Stacked 53 mm high, this sheet forms the stator core of an eight-pole servo motor that turns at 6,000 rpm, so its flux alternates at 400 Hz; 4.5 million are needed a year. Measured from the axis, a rotor 51.5 mm across runs inside it with 0.5 mm of air, and an aluminium housing with an 82 mm bore is shrunk on outside with 0.1 mm of interference and carries a 4 mm pin at 270° whose tip lies at radius 39.7 mm. It carries twelve coils, one every 30° from 0°, each wound in place by a needle from the bore over 0.25 mm paper, and plastic end pieces locate on it by 2 mm pegs at radius 36.5 mm, 0, 90, 180 and 270°; the peak torque is 10.5 Nm.

At 400 Hz eddy currents cause much of the loss, and they grow with the square of the thickness. I take 0.35 mm M270-35A, bought with bonding varnish on it, so that the stack needs no welds or rivets. Millions of flat sheets call for a progressive die.

The outside is 82.1 mm for the shrink fit, and the bore 52.5 mm for the air gap. Twelve parallel teeth are 7.5 mm wide. Neighbouring teeth are 120° apart in phase, so the yoke needs 7.5 / √3 = 4.3 mm, which it has behind the middle of a slot.

The slot mouths are 2.5 mm wide, which leaves 2.0 mm between two layers of paper for the needle. Slot corners are rounded by 0.6 mm and the tooth tips by 0.3 mm, so that the paper isn't cut. Four 2.2 mm holes take the pegs, and a notch 4.04 mm wide at 270° clears the pin's tip by 0.4 mm.

CAD program (CadQuery, mm):

```python
"""Stator lamination."""

from math import cos, radians, sin
import cadquery as cq

SPIGOT_D = 82
SHEET = 0.35
SHRINK = 0.1
SLOTS, STATOR_BORE = 12, 52.5
TOOTH_W, TOOTH_TIP, TOOTH_ROOT, SLOT_MOUTH, SLOT_R, MOUTH_R = 7.5, 27.5, 35.5, 2.5, 0.6, 0.3
PEG_D = 2
PEG_R = 36.5
KEY_D, KEY_R = 4, 39.7  # pin from below, which clocks the stack by its notch
TIGHT = 0.04  # the notch's play on the pin's width

HALF_SLOT = radians(180 / SLOTS)


def from_tooth(along, across):
    """A point of the slot that lies on the X axis, measured along and across the tooth beside it."""
    return along * cos(HALF_SLOT) + across * sin(HALF_SLOT), along * sin(HALF_SLOT) - across * cos(HALF_SLOT)


def on_tip(y):
    """The point at y on the line of the tooth's tip."""
    return from_tooth(TOOTH_TIP, (TOOTH_TIP * sin(HALF_SLOT) - y) / cos(HALF_SLOT))


def slot_outline():
    """The slot's corners, open to the bore."""
    side = [
        (STATOR_BORE / 2 - 1, SLOT_MOUTH / 2),
        on_tip(SLOT_MOUTH / 2),
        from_tooth(TOOTH_TIP, TOOTH_W / 2),
        from_tooth(TOOTH_ROOT, TOOTH_W / 2),
    ]
    floor = (TOOTH_ROOT / cos(HALF_SLOT), 0)
    return [*side, floor, *[(x, -y) for x, y in reversed(side)]]


def at_mouth(edge):
    """Whether the edge is a corner between the slot's mouth and a tooth's tip."""
    c = edge.Center()
    return TOOTH_TIP < c.x < TOOTH_ROOT and abs(c.y) < SLOT_MOUTH


def in_slot(edge):
    """Whether the edge is a corner of the slot behind the teeth's tips."""
    c = edge.Center()
    return c.x > TOOTH_ROOT or abs(c.y) > SLOT_MOUTH


STATOR_D = SPIGOT_D + SHRINK
KEY_NOTCH = [(i * (KEY_D + TIGHT) / 2, -r) for i, r in ((-1, KEY_R - 0.4), (-1, STATOR_D / 2 + 0.4), (1, STATOR_D / 2 + 0.4), (1, KEY_R - 0.4))]

slot = (
    cq.Workplane("XY")
    .polyline(slot_outline())
    .close()
    .extrude(SHEET)
    .edges("|Z")
    .filter(at_mouth)
    .fillet(MOUTH_R)
    .edges("|Z")
    .filter(in_slot)
    .fillet(SLOT_R)
)
notch = cq.Workplane("XY").polyline(KEY_NOTCH).close().extrude(SHEET).edges("|Z").fillet(0.3)

lamination = (
    cq.Workplane("XY")
    .circle(STATOR_D / 2)
    .circle(STATOR_BORE / 2)
    .polarArray(PEG_R, 0, 360, 4)
    .circle(PEG_D / 2 + 0.1)
    .extrude(SHEET)
    .cut(notch)
)
for k in range(SLOTS):
    lamination = lamination.cut(slot.rotate((0, 0, 0), (0, 0, 1), (k + 0.5) * 360 / SLOTS))

result = lamination
```
